Design the sheet for the stator pack of a small three-phase servo motor. Thirty-four of them make a pack 11.9 mm high, so we need 680,000 a year.

Datum is the axis, angles from +x. The pack is bonded into a 48 mm bore. Inside it an eight-pole magnet rotor, 28 mm across, turns at up to 4500 rpm, which means 300 Hz in the iron. Twelve coils are needle-wound, one to a tooth, with the first tooth at 15°. Each has 116 turns of wire, 0.297 mm over the enamel, on 0.2 mm slot film, and the needle needs 1.2 mm between neighbouring coils. An insulator on each end has four 1.9 mm pegs centred on the pack's rim at 45°, 135°, 195° and 345°. Peak torque is 0.49 N m, and the winding runs at 95 °C.

300 Hz calls for thin, low-loss sheet: 0.35 mm M270-35A with an insulating phosphate coat. 680,000 a year justify a progressive die.

The outside is 47.94 mm, which leaves 0.03 mm for the bond. The bore is 28.7 mm, an air gap of 0.35 mm. Teeth are 3.4 mm wide. The yoke carries half a tooth's flux each way and is 2.3 mm thick at the slots, more than half a tooth. That leaves each coil side about 12.6 mm², which its wire fills to 64%, with the needle's 1.2 mm still free. The slot mouth is 1.6 mm wide.

Four round notches, 2 mm across, take the pegs and line up the sheets. They lie behind teeth, where the yoke has most iron to spare. Their pattern is symmetric about the y axis only, so a sheet fits in one position or turned over about y.

CAD program (build123d, mm):

```python
"""Stator lamination."""

from math import cos, radians, sin
from build123d import *

SHEET = 0.35
TEETH = 12
STATOR_D = 47.94
STATOR_BORE = 28.7
TOOTH_PITCH = 360 / TEETH
HALF_PITCH = TOOTH_PITCH / 2
TOOTH_W, TIP_U, YOKE_U, TIP_R, YOKE_R, SLOT_MOUTH = 3.4, 15.6, 21.6, 15, 21.7, 1.6
NOTCH_D, NOTCH_ANGLES = 2, (45, 135, 195, 345)


def polar(r, angle):
    return r * cos(radians(angle)), r * sin(radians(angle))


def turned(point, angle):
    c, s = polar(1, angle)
    return point[0] * c - point[1] * s, point[0] * s + point[1] * c


def about_x(lower):
    """A line that is symmetric about y = 0, from its lower half."""
    return [*lower, *[(x, -y) for x, y in reversed(lower) if y]]


def slot_wall():
    """The iron round one slot about +x, from one edge of its mouth to the other."""
    return about_x([(TIP_R, -SLOT_MOUTH / 2), *[turned((u, TOOTH_W / 2), -HALF_PITCH) for u in (TIP_U, YOKE_U)], (YOKE_R, 0)])


def slot_outline():
    return [(STATOR_BORE / 2 - 1, -SLOT_MOUTH / 2), *slot_wall(), (STATOR_BORE / 2 - 1, SLOT_MOUTH / 2)]


with BuildPart() as lamination:
    with BuildSketch():
        Circle(STATOR_D / 2)
        Circle(STATOR_BORE / 2, mode=Mode.SUBTRACT)
        with PolarLocations(0, TEETH):
            Polygon(*slot_outline(), align=None, mode=Mode.SUBTRACT)
        with Locations(*[polar(STATOR_D / 2, a) for a in NOTCH_ANGLES]):  # notches line up the sheets and the insulators
            Circle(NOTCH_D / 2, mode=Mode.SUBTRACT)
    extrude(amount=SHEET)

result = lamination.part
```
